- End cover of a two-cylinder air actuator. It must also cross two air flows, each from a gallery on one side to the cylinder on the other.
- Positions are (across, up) from the block's centreline and underside.
- Pocket: 28.4 wide, from 0.8 to 15.6 up, upper corners sloped from (±14.2, 7.6) to (±8.4, 15.6), all corners rounded to 3.2, 3.8 deep. A plate of glass-filled PBT, 1.0 thick, lies under the cover; up to 0.5 may stand out of the pocket.
- Galleries arrive through the plate at (±8.6, 3.1). The cylinders are 8 across at (±6.3, 9.2), and the plate can be pierced anywhere over their inner halves.
- The plate has two pegs, 1.6 across and 1.4 long, at (±12.2, 6), and should stay on the cover during assembly.
- Block threads: M2 at (0, 13) and (±3.3, 3.2), for low heads 3 across and 0.6 high.
- 0.7 MPa in one flow while the other exhausts; rubber seals allowed. 3,000 a year.

Two flows that swap sides would normally need two levels. Here the galleries fix where each path starts, but the plate lets it end where I like over the cylinder's inner half, so both fit in one face. One channel crosses at height 6.3 and the other at 9.9, and each stops over its cylinder before it reaches the other's riser.

The channels are 3 wide and 0.8 deep, to hold a rubber seal along their walls and still pass air. A 0.6 rib divides them, with two 1.5 gaps where the seal's halves join. This packing leaves 0.5 between the channels and the screw holes above and below.

The cover is 3 thick, so with the plate it stands 0.2 out of the pocket and keeps 2.2 of metal behind the channels. The heads sit in counterbores 1.0 deep. Peg holes of 1.5 grip the 1.6 pegs and hold plate and seal together.

Channels and counterbores are plain end-mill work in 6061-T6, anodised afterwards.

CAD program (CadQuery, mm):

```python
"""Far cover."""

import math
import cadquery as cq

DRILL_POINT = 140
EDGE = 0.2  # broken edges
GALLERY_Y = 8.6
GALLERY_Z = 3.1
POCKET_CORNER = 3.2
POCKET_HALF = [(14.2, 0.8), (14.2, 7.6), (8.4, 15.6)]
LOWER_SCREWS = [(-3.3, 3.2), (3.3, 3.2)]  # either side of an M4 mounting thread in the block's underside
FAR_SCREWS = [(0, 13), *LOWER_SCREWS]
SEAL_ROOM = 0.8
LOOP_BEND = 1
TIE_Y = 3
TIE_GAP = 1.5
COVER_T, COVER_PLAY = 4, 0.1
CHANNEL_W, CHANNEL_RIB, CHANNEL_LOW = 3, 0.6, 6.3
CHANNEL_STEP = CHANNEL_W + CHANNEL_RIB
CHANNEL_HIGH, CHANNEL_END = CHANNEL_LOW + CHANNEL_STEP, GALLERY_Y - CHANNEL_STEP
CHANNELS = [  # each leads from a gallery to the opposite bore
    [(GALLERY_Y, GALLERY_Z), (GALLERY_Y, CHANNEL_LOW), (-CHANNEL_END, CHANNEL_LOW)],
    [(-GALLERY_Y, GALLERY_Z), (-GALLERY_Y, CHANNEL_HIGH), (CHANNEL_END, CHANNEL_HIGH)],
]
PLATE_T = 1
PEG_D = 1.6
PEG_TIGHT = 0.1
PEG_HOLE_DEPTH = 1.7
PEGS = [(-12.2, 6), (12.2, 6)]
FAR_COVER_T = COVER_T - PLATE_T
PAN_CLEAR_D, PAN_CBORE_D, PAN_CBORE_DEPTH = 2.2, 3.3, 1


def point_length(d, angle=DRILL_POINT):
    return 0 if angle == 180 else d / 2 / math.tan(math.radians(angle / 2))


def drilling(d, depth):
    """A drilled hole going up from the origin."""
    return (
        cq.Workplane("XZ")
        .polyline([(0, 0), (d / 2, 0), (d / 2, depth), (0, depth + point_length(d))])
        .close()
        .revolve(360, (0, 0), (0, 1))
    )


def channel_groove(channel):
    """A round-ended channel with its inner corner rounded."""
    (x0, y0), (_, bend_y), (x1, _) = channel
    r = CHANNEL_W / 2
    side = math.copysign(1, x0)
    inner, outer = x0 - side * r, x0 + side * r
    return (
        cq.Workplane("XY")
        .moveTo(inner, y0)
        .threePointArc((x0, y0 - r), (outer, y0))
        .lineTo(outer, bend_y)
        .tangentArcPoint((x0, bend_y + r), relative=False)
        .lineTo(x1, bend_y + r)
        .threePointArc((x1 - side * r, bend_y), (x1, bend_y - r))
        .lineTo(inner - side * LOOP_BEND, bend_y - r)
        .tangentArcPoint((inner, bend_y - r - LOOP_BEND), relative=False)
        .close()
        .extrude(SEAL_ROOM)
    )


cover = (
    cq.Workplane("XY")
    .polyline([*POCKET_HALF, *[(-y, z) for y, z in reversed(POCKET_HALF)]])
    .close()
    .offset2D(-COVER_PLAY)
    .extrude(FAR_COVER_T)
    .edges("|Z")
    .fillet(POCKET_CORNER - COVER_PLAY)
    .faces("|Z")
    .edges()
    .chamfer(EDGE)
)

for channel in CHANNELS:
    cover = cover.cut(channel_groove(channel))

tie_slots = (
    cq.Workplane("XY")
    .pushPoints([(y, (CHANNEL_LOW + CHANNEL_HIGH) / 2) for y in (TIE_Y, -TIE_Y)])
    .slot2D(CHANNEL_STEP + TIE_GAP, TIE_GAP, 90)
    .extrude(SEAL_ROOM)
)
cover = cover.cut(tie_slots)

cover = (
    cover.faces(">Z")
    .workplane(origin=(0, 0, FAR_COVER_T))
    .pushPoints(FAR_SCREWS)
    .cboreHole(PAN_CLEAR_D, PAN_CBORE_D, PAN_CBORE_DEPTH)
)

for peg in PEGS:
    cover = cover.cut(drilling(PEG_D - PEG_TIGHT, PEG_HOLE_DEPTH).translate((*peg, 0)))

result = cover
```
